Please design the lower body of a small toy quadcopter; 100,000 a year. Origin: on the ring's axle, mid-body; x along the axle, y to the nose, z up, in mm.

- Upper shell: skirt 30 x 46.6, centred on y -0.5, ends at z -9.
- Two axle hubs: hexagonal necks 5 across flats, 1.45 long inward from x 21.9 and -16.5, held half by you, half by the shell.
- Board: underside z -6.2; 1.15 holes at (8.6, 16.5) and (-8.6, -16.5); 1.6 holes at (±10.6, ±13.3) for 1.4 screws driven up into the shell.
- Four arms toward (±26, ±24.5), 30° to the axle: open channels 2.5 wide, root undersides z -8.1. Each has an eye, 4.1 across, that lies on the board at z -5.4 and takes that corner's screw.
- Battery from the tail: 24.8 wide at its top and 24.6 at its foot, z -18.1 to -9.15, front y 16.2, lower left edge rebated 1.3. Its 6.4-wide header stands 3 deep beyond, with an ear 1 wide and 1 deep on each side at its front end.
- Gears, pawl and board reach x 18.9 between y -12 and 8.
- Floor: z -20.2.

Loads: 15 N up at one rotor; 60 N along the axle.

The frame has to locate the board, arms, hubs and battery from one piece, so it is a moulded ABS tub with 1.2 mm side walls, made to pull straight. The belly lies at z -19.3, 0.9 mm off the floor.

Two cheeks rise to z 0, where the hubs' hexagons are split, so that the axle can be laid in from above. The right one swells out to house the gears and pawl.

Four shelves at z -8.1 carry the arm roots. Posts on them carry the board, and each leaves 1 mm of plastic over its screw head. Windows in the belly let the mould form the shelves and the driver reach the screws.

A tenon for each arm is 0.08 mm wider than the arm's channel, so the arm stays put until the screws are in. The bay leaves 0.2 to 0.25 mm each side of the battery and flares at its mouth. A rail at the lower left blocks an inverted pack. Ribs back the header, and posts hold it when the pack is pulled.

The part in build123d (millimetres):

```python
"""Lower frame."""

import functools
import math
from build123d import *

ROTOR_X, ROTOR_Y = 26, 24.5
WALL, DRAFT, PLAY = 1.0, 1.5, 0.05
SHUT_OFF = 3
SCREW_CLEAR = 1.6
SCREW_X = 10.6
SCREW_Y = 13.3
SCREW_SEAT = -7.2
BODY_W = 30
BODY_L = 46.6
SKIRT_Z = -9
HUMP_X = (10.6, 21.6)
HUMP_R = 7
HUMP_LOW_Z = -1.8
HUMP_EDGE = 0.8
TURRET_AT = (16, -8.6)
TURRET_R = 5.2
TURRET_EDGE = 1
NOSE_X, NOSE_R = (-16.2, -8), 4.5  # the round boss under the left hub
CHEEKS = [(-1, -NOSE_R, NOSE_R), (1, -13.5, HUMP_R)]  # side, from y, to y: where the frame rises to the axle
HUB_NECK = 5
HUB_NECK_L = 1.45
LAND_T, HUMP_LAND_R, NOSE_LAND_R = 0.25, 5.3, 4.2  # the round lands on which the hubs stand
FRAME_TOP, BELLY_Z, BELLY_T, BELLY_EDGE = SKIRT_Z - PLAY, -19.3, 1.1, 2.7
FRAME_W, FRAME_Y, FRAME_CORNER, FRAME_LEAN, FRAME_WALL = 27.7, (-21.9, 21.7), 3.9, 0.8, 1.2
SHELF_X, SHELF_Y, SHELF_TOP = 7.6, (10.3, 17.4), -8.1
SEAT_D, SEAT_BORE = 4.9, 3.1
DOWEL_D = 1.1
BOARD_DOWELS = [(8.6, 16.5), (-8.6, -16.5)]
TENON_X, TENON_TOP = (12.65, 13.75), -6.3  # one in each arm's channel
VENT_SIZE, VENT_PITCH = (7, 2), (10, 6)
SHELF_MARGIN, MOUTH_L = 0.15, 1  # round each shelf in its window; the flare of the bay's mouth
ARM_ANGLE = 30
ARM_L = 15.7
ARM_LEAN = 0.7
CHANNEL_W = 2.5
DUCT_OUT = 6.3
CRUSH = 0.08
MODULE = 0.3
MESH_IN = 0.05  # the second stage's axes stand this much closer, for the load pushes its gears apart through their play
STEP_TEETH = 9
OUTPUT_TEETH = 36
STEP_ANGLE = -20
STEP_END = 13.4
BOARD_Z = -6.2
BOARD_T = 0.8
BOARD_TOP = BOARD_Z + BOARD_T
BRUSH_XS = (-4.9, 17)
PACK_W = 24.8
PACK_Y = (FRAME_Y[0] - 0.1, 16.2)
PACK_Z = (BELLY_Z + BELLY_T + 0.1, FRAME_TOP - 0.1)
KEY, KEY_L = 1.3, 4.2  # a rebate along the pack's lower left edge, and the rail in the bay's mouth
JACK_SIZE = (6.4, 3.8, 4)
JACK_Z = -12.8
HEADER_D = 3
HEADER_EAR = 1


def polar(radius, angle, origin=(0, 0)):
    return origin[0] + radius * math.cos(math.radians(angle)), origin[1] + radius * math.sin(math.radians(angle))


def lean(height, angle=DRAFT):
    return height * math.tan(math.radians(angle))


def span(u0, u1, v0, v1, mode=Mode.ADD):
    """A rectangle between its edges, in the open sketch."""
    with Locations(((u0 + u1) / 2, (v0 + v1) / 2)):
        Rectangle(abs(u1 - u0), abs(v1 - v0), mode=mode)


def bar(x0, x1, y0, y1, z0, z1, mode=Mode.ADD):
    """A box between its faces, in the open part."""
    with Locations(((x0 + x1) / 2, (y0 + y1) / 2, (z0 + z1) / 2)):
        Box(abs(x1 - x0), abs(y1 - y0), abs(z1 - z0), mode=mode)


def wedge(x0, x1, y0, y1, z0, z1, angle=DRAFT):
    """A drafted box: x0 to x1 and y0 to y1 at z0, narrowing toward z1."""
    less = 2 * lean(abs(z1 - z0), angle)
    with BuildPart() as box:
        for z, shrink in ((z0, 0), (z1, less)):
            with BuildSketch(Plane.XY.offset(z)), Locations(((x0 + x1) / 2, (y0 + y1) / 2)):
                Rectangle(abs(x1 - x0) - shrink, abs(y1 - y0) - shrink)
        loft(ruled=True)
    return box.part


def post(x, y, d, z0, z1, angle=0.0):
    """A round post or hole of diameter d at z0, narrowing toward z1."""
    plane = Plane((x, y, z0), x_dir=(1, 0, 0), z_dir=(0, 0, z1 - z0))
    height = abs(z1 - z0)
    return Solid.make_cone(d / 2, d / 2 - lean(height, angle), height, plane) if angle else Solid.make_cylinder(d / 2, height, plane)


def dowel(x, y, z0, z1):
    """A locating peg with a chamfered tip at z1."""
    tip = z1 - math.copysign(0.25, z1 - z0)
    return post(x, y, DOWEL_D, z0, tip) + post(x, y, DOWEL_D, tip, z1, 40)


def rounded_plan(z, x, width, y0, y1, rear, front):
    with BuildSketch(Plane.XY.offset(z)) as plan:
        span(x - width / 2, x + width / 2, y0, y1)
        fillet(plan.vertices().group_by(Axis.Y)[-1], front)
        if rear:
            fillet(plan.vertices().group_by(Axis.Y)[0], rear)
    return plan.sketch


STEP_AT = polar(MODULE * (STEP_TEETH + OUTPUT_TEETH) / 2 - MESH_IN, STEP_ANGLE)
CORNERS = [(1, 1), (-1, 1), (-1, -1), (1, -1)]  # front right, front left, rear left, rear right
SCREWS = [(a * SCREW_X, b * SCREW_Y) for a, b in CORNERS]
ARM_TURNS = [ARM_ANGLE, 180 - ARM_ANGLE, 180 + ARM_ANGLE, -ARM_ANGLE]
ARMS = [Location((a * ROTOR_X, b * ROTOR_Y, 0), (0, 0, turn)) for (a, b), turn in zip(CORNERS, ARM_TURNS)]
HUBS = [Location((HUMP_X[1] + LAND_T + PLAY, 0, 0)), Location((NOSE_X[0] - LAND_T - PLAY, 0, 0), (0, 0, 180))]


def barrel(xs, radius, centre, way, inset, edge=0.0):
    """An arch along the axle that stands on z = 0 (way 1) or hangs from it (way -1); an inset one runs on past z = 0."""
    radius, past = radius - inset, -way * bool(inset)
    x0, x1, reach = xs[0] + inset, xs[1] - inset, abs(centre) + radius + 1
    with BuildPart() as body:
        with BuildSketch(Plane.YZ.offset(x0 - 1)):
            with Locations((0, centre)):
                Circle(radius)
            span(-2 * radius, 2 * radius, centre, centre - 2 * way * radius, Mode.SUBTRACT)
            if centre != past:
                span(-radius, radius, past, centre)
        extrude(amount=x1 - x0 + 2)
        with BuildSketch(Plane.XZ):
            Polygon(*[(x0 - lean(2), -2 * way), (x1 + lean(2), -2 * way), (x1 - lean(reach), way * reach), (x0 + lean(reach), way * reach)][::way], align=None)
        extrude(amount=2 * radius, both=True, mode=Mode.INTERSECT)
        if edge:
            ends = [f for f in body.faces() if abs(f.normal_at().X) > 0.9]
            fillet([e for f in ends for e in f.edges() if abs(e.center().Z - past) > 0.1], edge)
    return body.part


def turret(end, inset, edge=0.0):
    """The round housing of the pawl, from the axle's level to end."""
    way = 1 if end > 0 else -1
    with BuildPart() as body:
        add(post(*TURRET_AT, 2 * (TURRET_R - inset), -way * bool(inset), end - way * inset, 1))
        if edge:
            fillet(body.faces().sort_by(Axis.Z)[-(way > 0)].edges(), edge)
    return body.part


def hub_lands(way):
    return [barrel((HUMP_X[1] - WALL, HUMP_X[1] + LAND_T), HUMP_LAND_R, 0, way, 0), barrel((NOSE_X[0] - LAND_T, NOSE_X[0] + WALL), NOSE_LAND_R, 0, way, 0)]


def hub_seats():
    """The hexagons in which shell and frame hold the hubs' necks."""
    with BuildPart() as seats:
        for place in HUBS:
            with BuildSketch(Plane(place * Plane.YZ.location)):
                RegularPolygon(HUB_NECK / 2 + PLAY, 6, major_radius=False)
            extrude(amount=HUB_NECK_L + 0.5, both=True)
    return seats.solids()


@functools.cache
def hull(inset):
    """The frame's tub carried up to the axle's level; an inset one is open at the tail."""
    low, high = BELLY_Z + (BELLY_T if inset else 0), bool(inset)
    plans = []
    for z in (low, high):
        grow = lean(z - FRAME_TOP, FRAME_LEAN) - inset
        rear = FRAME_Y[0] - (lean(z - low, SHUT_OFF) if inset else grow)
        plans.append(rounded_plan(z, 0, FRAME_W + 2 * grow, rear, FRAME_Y[1] + grow, 0, FRAME_CORNER + grow))
    with BuildPart() as body:
        loft(plans, ruled=True)
        fillet([e for e in body.faces().sort_by(Axis.Z)[0].edges() if e.center().Y > FRAME_Y[0] + 1], BELLY_EDGE - inset)
    return body.part


def frame_rooms():
    """The rooms under the hump, the turret and the left hub."""
    floor = HUMP_LOW_Z - HUMP_R
    return [barrel(HUMP_X, HUMP_R, HUMP_LOW_Z, -1, WALL), turret(floor, WALL), barrel(NOSE_X, NOSE_R, 0, -1, WALL),
            wedge(FRAME_W / 2 - 2, BRUSH_XS[1] + 1.5, TURRET_AT[1], 0, 1, BOARD_Z - 0.3, 1),  # way for the board's ear and the brush
            wedge(FRAME_W / 2 - 2, STEP_END + 0.2, 0, HUMP_R + 2, 1, STEP_AT[1] - 2.2, 1),  # room for the compound gear
            post(SCREW_X + 1.4, -SCREW_Y - 1, 2.4, 1, BOARD_Z, 1)]  # room for the rear arm's eye


def bay_mouth():
    """The side walls flare at the tail: they lead the pack in, and their edges lean.."""
    low = BELLY_Z + BELLY_EDGE
    with BuildPart() as mouth:
        for z in (low, FRAME_TOP + 1):
            half = FRAME_W / 2 - FRAME_WALL - lean(FRAME_TOP - BELLY_Z, FRAME_LEAN) + lean(z - low, SHUT_OFF)
            end, beyond = FRAME_Y[0] + lean(FRAME_TOP - z, FRAME_LEAN), FRAME_Y[0] - MOUTH_L - lean(z - low, SHUT_OFF)
            with BuildSketch(Plane.XY.offset(z)):
                Polygon((-half, beyond), (half, beyond), (half, end), (half - MOUTH_L, end + MOUTH_L), (MOUTH_L - half, end + MOUTH_L), (-half, end), align=None)
        loft(ruled=True)
    return mouth.part


def belly_windows():
    """Under each shelf a window, through which the mould forms it and the driver reaches the screw."""
    outer = FRAME_W / 2 - FRAME_WALL + lean(FRAME_TOP - BELLY_Z + 1, 0.6) + 0.02
    grow = SHELF_MARGIN + lean(FRAME_TOP - BELLY_Z + 1, SHUT_OFF)
    y0, y1 = SHELF_Y[0] - grow, SHELF_Y[1] + grow
    between_walls = wedge(-outer, outer, -BODY_L, BODY_L, BELLY_Z - 1, FRAME_TOP, 0.6)
    cuts = [wedge(a * (SHELF_X - grow), a * FRAME_W, b * y0, b * y1, BELLY_Z - 1, FRAME_TOP, SHUT_OFF) & between_walls for a, b in CORNERS]
    cuts += [wedge(a * SCREW_X, a * FRAME_W, b * y0, b * y1, BELLY_Z - 1, BELLY_Z + 0.7 * BELLY_EDGE, SHUT_OFF) for a, b in CORNERS]  # leaves no feather edge
    return cuts + [post(x, y, SEAT_BORE, FRAME_TOP - 1, SCREW_SEAT, 1) for x, y in SCREWS]


def arm_tenon():
    """Stands on the front right wall, a little wider than the arm's channel: the arm stays on it until the screws are in.."""
    half = (CHANNEL_W + CRUSH) / 2
    with BuildPart() as tenon:
        with Locations(ARMS[0]):
            add(wedge(0.1 - ARM_L, -DUCT_OUT, -half, half, SKIRT_Z, TENON_TOP, ARM_LEAN))
        chamfer(tenon.faces().sort_by(Axis.Z)[-1].edges().sort_by(SortBy.LENGTH)[2:], 0.4)
        add(wedge(*TENON_X, 0, ROTOR_Y, SKIRT_Z, TENON_TOP, 0.6), mode=Mode.INTERSECT)
        extrude(tenon.faces().sort_by(Axis.Z)[0], SKIRT_Z - FRAME_TOP)
    return tenon.part


def arm_tenons():
    with BuildPart() as tenons:
        add(arm_tenon())
        mirror(about=Plane.XZ)
        mirror(about=Plane.YZ)
    return tenons.solids()


@functools.cache
def make_lower_frame():
    floor = HUMP_LOW_Z - HUMP_R
    with BuildPart() as above:
        bar(-BODY_W, BODY_W, -BODY_L, BODY_L, FRAME_TOP, 2)
        for side, y0, y1 in CHEEKS:
            add(wedge(side * SCREW_X, side * BODY_W / 1.5, y0 - lean(-FRAME_TOP, SHUT_OFF), y1 + lean(-FRAME_TOP, SHUT_OFF), FRAME_TOP, 0, SHUT_OFF), mode=Mode.SUBTRACT)
    with BuildPart() as shelves:
        for a, b in CORNERS:
            bar(a * SHELF_X, a * (FRAME_W / 2 - 0.1), b * SHELF_Y[0], b * SHELF_Y[1], FRAME_TOP, SHELF_TOP)
        for x, y in SCREWS:
            add(post(x, y, SEAT_D, SHELF_TOP, BOARD_Z, 3))
        for x, y in BOARD_DOWELS:
            add(dowel(x, y, SHELF_TOP, BOARD_TOP + 0.25))
    with BuildPart() as frame:
        add(hull(0))
        add(above.part, mode=Mode.SUBTRACT)
        add(barrel(HUMP_X, HUMP_R, HUMP_LOW_Z, -1, 0, HUMP_EDGE))
        add(turret(floor, 0, TURRET_EDGE))
        add(barrel(NOSE_X, NOSE_R, 0, -1, 0))
        add(hub_lands(-1))
        add(hull(FRAME_WALL), mode=Mode.SUBTRACT)
        for room in [bay_mouth(), *frame_rooms(), *hub_seats()]:
            add(room, mode=Mode.SUBTRACT)
        add(shelves.part)
        add(arm_tenons())
        add(wedge(WALL - FRAME_W / 2 - 0.2, KEY - PACK_W / 2 - 0.15, FRAME_Y[0] + 0.2, FRAME_Y[0] + KEY_L, BELLY_Z + BELLY_T, PACK_Z[0] + KEY - 0.15, 0.6))  # stops a pack that is upside down
        half, back = JACK_SIZE[0] / 2, PACK_Y[1] + HEADER_D
        for side in (-1, 1):  # a rib backs the battery header, and a post holds its ear when the pack is pulled
            add(wedge(side * (half - WALL), side * half, back + 0.1, FRAME_Y[1] - 0.6, BELLY_Z + BELLY_T, JACK_Z + 1, 0.6))
            add(wedge(side * (half + 0.15), side * (half + 2.5), PACK_Y[1] + 0.25, back - HEADER_EAR - 0.1, BELLY_Z + BELLY_T, JACK_Z + 1, 0.6))
        for window in belly_windows():
            add(window, mode=Mode.SUBTRACT)
        for x, y in SCREWS:
            add(post(x, y, SCREW_CLEAR, SCREW_SEAT, BOARD_Z), mode=Mode.SUBTRACT)
        with BuildSketch(Plane.XY.offset(BELLY_Z)), GridLocations(*VENT_PITCH, 2, 3):
            SlotOverall(*VENT_SIZE)
        extrude(amount=BELLY_T, mode=Mode.SUBTRACT)
    return frame.part


result = make_lower_frame()
```
